A charging socket's power contacts are copper sleeves slit into four fingers, which grip a 6 mm plug pin. Copper alone loses grip as it wears, so a spring must clasp the fingers from outside and keep pressing them onto the pin.

The sleeve's mouth is the datum. The fingers are 7.6 mm across, parted by slits of 0.6 mm. A groove, 7.2 mm across at its bottom, runs round them from 0.9 to 4 mm behind the mouth. The end of the fingers is chamfered to 7.2 mm. The sleeve sits in a plastic bore at least 8.3 mm across, and the spring goes on before that, over the mouth.

Each finger moves out by 0.05 mm when the pin enters. About 5 N a finger is wanted in all, copper and spring together.

Rain can get into the socket, at −30 to +50 °C. Five go into each charger, 200,000 a year.

The spring must press on all four fingers, stay in its groove and survive damp. I use an open ring of stainless spring strip, cut and curled in a progressive die.

The strip is 0.2 mm thick, so in the 0.2 mm deep groove it lies flush with the fingers and can't catch on the plastic bore. At 3 mm wide it fills the 3.1 mm groove with little play.

The arc covers 300°, with a short straight end of 0.25 mm on each side. That leaves a gap of about 52°. A finger spans about 80°, so the ring reaches every finger wherever the gap settles, and nothing has to locate it. To press on them all, it can't be curled to one even radius: it would then bear only at its ends and opposite the gap, and could miss the two fingers between. The die must curl it tightest opposite the gap and ease the curl to the seated radius at the ends.

Free, the ring is smaller than the 7.2 mm end of the fingers, so it goes on over a tapered mandrel held against the mouth. There it opens to 7.6 mm inside, from the 7.2 mm at which it sits. If it opens evenly, that adds a strain of 0.1 × (1/3.7 − 1/3.9) = 0.14% to the strain it sits with.

That one follows from the grip. A copper finger, bending over about 17 mm with a second moment of area of 0.33 mm⁴, gives 3 × 120,000 × 0.33 × 0.05 / 17³ = 1.2 N, which leaves about 4 N to the spring. Spread evenly, that is 4 / (2 × 3.7 × sin 40°) = 0.84 N per mm of ring, and a moment of 0.84 × 3.7² × (1 + cos 30°) = 21.5 N·mm opposite the gap. The strain there is 21.5 × 6 / (3 × 0.2² × 190,000) = 0.57%.

Together they make 0.71%, or about 1,350 MPa. The strip must therefore be 301 stainless, cold-rolled to a tensile strength of at least 1,700 MPa; softer strip would stay bent open.

It is curled tighter than it sits, so it still presses as the fingers wear. How much tighter is to be set by measuring the grip.

The part in FreeCAD (millimetres):

```python
"""Sleeve spring."""

import math

import FreeCAD as App
import Part
from FreeCAD import Vector

POWER_SLEEVE = dict(tube=13.8, pin=6, length=25, grip=5.9, land=2.5, bore=6.2, fingers=7.6, room=8.7, outside=8, collar=10, barrel=5.6, wire=3.6,
                    slit=0.6, slit_l=18, ring=8, cord=1.5, clip=0.2)
CLIP_W = 3
CLIP_ARC = 300
CLIP_LEG = 0.25


def polar(radius, angle):
    return Vector(radius * math.cos(math.radians(angle)), radius * math.sin(math.radians(angle)), 0)


def make_clip(fingers, clip, **_):
    """Drawn as it sits in its groove; it is made curled tighter, to keep the fingers on the pin as they wear.

    z = 0 is its rear edge, 4 mm behind the sleeve's mouth, and z points toward the mouth.
    """
    outer = fingers / 2
    inner = outer - clip
    start_leg = polar(CLIP_LEG, -90)
    end_leg = polar(CLIP_LEG, CLIP_ARC + 90)

    outer_start, outer_mid, outer_end = [polar(outer, a) for a in (0, CLIP_ARC / 2, CLIP_ARC)]
    inner_start, inner_mid, inner_end = [polar(inner, a) for a in (0, CLIP_ARC / 2, CLIP_ARC)]

    profile = Part.Wire([
        Part.Arc(outer_start, outer_mid, outer_end).toShape(),
        Part.LineSegment(outer_end, outer_end + end_leg).toShape(),
        Part.LineSegment(outer_end + end_leg, inner_end + end_leg).toShape(),
        Part.LineSegment(inner_end + end_leg, inner_end).toShape(),
        Part.Arc(inner_end, inner_mid, inner_start).toShape(),
        Part.LineSegment(inner_start, inner_start + start_leg).toShape(),
        Part.LineSegment(inner_start + start_leg, outer_start + start_leg).toShape(),
        Part.LineSegment(outer_start + start_leg, outer_start).toShape(),
    ])
    return Part.Face(profile).extrude(Vector(0, 0, CLIP_W))


result = make_clip(**POWER_SLEEVE)
Part.show(result)
```
